When our pool cleaner is lifted out, its tray empties through drains in the floor. I need a cover for each drain that lets the water through and keeps the dirt in. Take the tray's floor and the drain's centre as datum. A round kerb, 36.8 mm across and 2.8 mm high, stands round the drain. Two 7 mm bosses for 2.9 mm screws stand 26 mm from the centre, opposite each other, their tops 9 mm above the floor. The drain valve's thin tail sticks up 8 mm in the middle. The main filter's frame is 53 mm above the floor. Use the main filter's polyester weave, 0.3 mm thick with 180 micron openings. The drain's own slots total about 340 mm², and the cover shouldn't throttle them. Loads are only water and wet grit, in chlorinated water. We need 100,000 a year.

The weave has to sit above the valve's tail and be held without a gap at its edge. I mould a polypropylene ring round a die-cut disc of it, so no clamp or glue is needed. The disc lies about 21 mm above the floor, 13 mm clear of the tail. Its edge runs 3 mm into a top flange 2.4 mm thick.

The opening is 32 mm across, or 804 mm², over twice the drain's slots, but the weave itself blocks most of it. At 0.3 mm thick its threads are about 0.15 mm, so (0.18 / 0.33)², or 30%, is open. That leaves about 240 mm², 100 mm² less than the slots, so this opening alone would throttle the drain. A skirt about 1.5 mm thick reaches down to the floor, so dirt can't pass underneath. Nor could water if the skirt were closed: even with the flange just above the tail, the last 11.4 mm would stay in the tray, where the kerb alone holds back 2.8 mm. So the skirt has eight windows, each 12 mm wide and reaching from 3 to 8 mm above the floor, with a strip of the same weave moulded in behind them. They let the tray drain down to 3 mm, though slowly once dirt lies against them, so they can't count towards the drain's 340 mm². For that, the flange and its weave stand 11 mm higher than the lugs, over a second row of the same windows from 13 to 18 mm above the floor, clear of the dirt. That row adds 480 mm², which brings the open area above the dirt to 30% of 1,284 mm², or about 380 mm², 40 mm² more than the slots. That holds while water covers the flange. Below it only the windows pass water, through 290 mm² at most, so the last 22 mm run out more slowly. The skirt's 37.6 mm bore slips over the kerb with 0.4 mm of play a side, and the kerb centres it.

Two lugs on the skirt, 9 mm above the floor, rest on the bosses, with 3.2 mm holes for the screws. The mould closes on the weave all round each opening. The strip is welded into a ring and lies on the core, flush with the bore, so the core still pulls straight out; 2 mm of the strip is held above and below the windows. Four slides form the windows from outside, four windows each, with sides parallel to the slide's travel.

CAD program (FreeCAD, mm):

```python
"""Drain strainer."""

import FreeCAD as App
import Part
from FreeCAD import Vector

DRAIN_R = 17.5
STRAINER_H, STRAINER_T, STRAINER_WALL, STRAINER_BORE_R = 9, 2.4, 1.6, 16  # holds a mesh over each drain, above the bed of dirt
STRAINER_SCREW_AT, STRAINER_SCREWS = 26, (50, 230)  # about the drain
STRAINER_RISE = 11  # of the flange over the lugs
WINDOW_W, WINDOW_H, WINDOW_AT, WINDOW_Z = 11, 5, 6.8, (3, 13)  # two rows of eight in the skirt; 11 mm straight across is 12 mm round the bore
STRIP_LAP = 2  # the mesh behind the windows is held above and below them
FLOOR_RIB_W = 1.8
MESH_T, MESH_LAP = 0.3, 3
MEDIUM = (2.9, 2.3, 3.2, 7)

ORIGIN, Z_AXIS = Vector(0, 0, 0), Vector(0, 0, 1)


def turned(profile):
    """Feature: a profile of (radius, z) revolved about z."""
    points = [Vector(r, 0, z) for r, z in profile]
    return Part.Face(Part.makePolygon(points + points[:1])).revolve(ORIGIN, Z_AXIS, 360)


FLANGE_Z = STRAINER_H + STRAINER_RISE
STRAINER_MESH_Z = FLANGE_Z + (STRAINER_T - MESH_T) / 2


def make_strainer_mesh():
    return Part.makeCylinder(STRAINER_BORE_R + MESH_LAP, MESH_T)


def make_lugs():
    """A slot across the drain, open over the bore, with a hole for each screw."""
    x, r = STRAINER_SCREW_AT, (MEDIUM[3] + 1) / 2
    slot = Part.Wire([
        Part.LineSegment(Vector(-x, -r, 0), Vector(x, -r, 0)).toShape(),
        Part.Arc(Vector(x, -r, 0), Vector(x + r, 0, 0), Vector(x, r, 0)).toShape(),
        Part.LineSegment(Vector(x, r, 0), Vector(-x, r, 0)).toShape(),
        Part.Arc(Vector(-x, r, 0), Vector(-x - r, 0, 0), Vector(-x, -r, 0)).toShape(),
    ])
    lugs = Part.Face(slot).extrude(Vector(0, 0, STRAINER_T))
    lugs.rotate(ORIGIN, Z_AXIS, STRAINER_SCREWS[0])
    lugs = lugs.cut(Part.makeCylinder(bore + 0.7, STRAINER_T))
    for angle in STRAINER_SCREWS:
        hole = Part.makeCylinder(MEDIUM[2] / 2, STRAINER_T, Vector(STRAINER_SCREW_AT, 0, 0))
        lugs = lugs.cut(hole.rotated(ORIGIN, Z_AXIS, angle))
    return lugs.translated(Vector(0, 0, STRAINER_H))


# Moulded over its mesh. It slips over a drain's kerb, and its skirt is screwed down on the tray's floor, at z = 0
bore, top = DRAIN_R + FLOOR_RIB_W / 2 + 0.4, FLANGE_Z + STRAINER_T
strainer = turned([(bore, 0), (bore + STRAINER_WALL - 0.2, 0), (bore + STRAINER_WALL, STRAINER_H), (bore + STRAINER_WALL - 0.1, top), (STRAINER_BORE_R, top),
                   (STRAINER_BORE_R, FLANGE_Z), (bore - 0.2, FLANGE_Z)])
rim = [e for e in strainer.Edges
       if isinstance(e.Curve, Part.Circle) and e.Curve.Radius > bore and abs(e.Curve.Center.z - top) < 0.01]
strainer = strainer.makeFillet(0.8, rim)
strainer = strainer.fuse(make_lugs()).removeSplitter()
strainer = strainer.cut(make_strainer_mesh().translated(Vector(0, 0, STRAINER_MESH_Z)))

# room for the strip of mesh, flush in the bore
low, high = WINDOW_Z[0] - STRIP_LAP, WINDOW_Z[1] + WINDOW_H + STRIP_LAP
strainer = strainer.cut(turned([(bore - 1, low), (bore + MESH_T, low), (bore - 0.2 + MESH_T, high), (bore - 1, high)]))

# the windows, cut along the ways of four slides that part at the lugs
for a in (45, 135, 225, 315):
    for side in (1, -1):
        for z in WINDOW_Z:
            window = Part.makeBox(9, WINDOW_W, WINDOW_H, Vector(DRAIN_R - 9 / 2, side * WINDOW_AT - WINDOW_W / 2, z))
            strainer = strainer.cut(window.rotated(ORIGIN, Z_AXIS, STRAINER_SCREWS[0] + a))

result = strainer.removeSplitter()
Part.show(result)
```
